One rocker has to open two valves at once. I need the piece between them.

Datum: midway between the two valve stems, level with their tips. The stems are 9.5 in diameter and stand 30 to each side. The rocker presses down at the middle, 12 above the datum, with a round tip 16 wide and of 10 radius that slides 1 mm along the line of the stems. The spring retainers' top faces are 7 below the datum. A spark plug tube of 41 diameter stands 32 to one side of the middle.

Each valve resists with up to 1.5 kN, 900 times a minute, in oil mist. Nothing else guides the piece. 1800 a year.

The piece is a beam loaded at its middle. It is 18 wide, which leaves 2.5 to the spark plug tube, and 16 deep at the centre. The bending there is 1500 × 30 = 45,000 N mm, or 59 MPa over 768 mm³. Towards the ends the moment falls, so the top slopes down and saves moving mass.

Two sockets of 9.7, sunk 4 deep, sit over the stem tips and are the only guide. The underside then clears the retainers by 3. The flat pad on top is 28 long, ample for 1 mm of sliding.

Investment casting gives the sloped outline at 1800 a year with little left to cut: only the sockets and the pad. 16MnCr5 is case-hardened to 60 HRC against the rocker and stems, over a tough core.

The model, in OpenSCAD:

```openscad
// Valve bridge.

$fn = 96;

VALVE_DY = 30;
STEM_D = 9.5;
BRIDGE_T = 12;

half_width = 9;
half_length = 40;
bottom = -4;
shoulder = 6;         // height of the ends, where the slopes start
top_half = 14;        // half length of the flat top
bottom_r = 2;
shoulder_r = 3;
socket_floor = 0;
eps = 0.01;

// The side view: y to the right, z up
module outline() {
    slope = atan((BRIDGE_T - shoulder) / (half_length - top_half));
    shoulder_drop = shoulder_r * tan((90 - slope) / 2);

    hull()
        for (side = [-1, 1]) {
            translate([side * (half_length - bottom_r), bottom + bottom_r])
                circle(r = bottom_r);
            translate([side * (half_length - shoulder_r), shoulder - shoulder_drop])
                circle(r = shoulder_r);
            polygon([[0, bottom], [side * top_half, BRIDGE_T], [0, BRIDGE_T]]);
        }
}

module bridge_body() {
    rotate([90, 0, 90])
        linear_extrude(height = 2 * half_width, center = true)
            outline();
}

module stem_sockets() {
    for (y = [-VALVE_DY, VALVE_DY])
        translate([0, y, bottom - eps])
            cylinder(d = STEM_D + 0.2, h = socket_floor - bottom + eps);
}

difference() {
    bridge_body();
    stem_sockets();
}
```
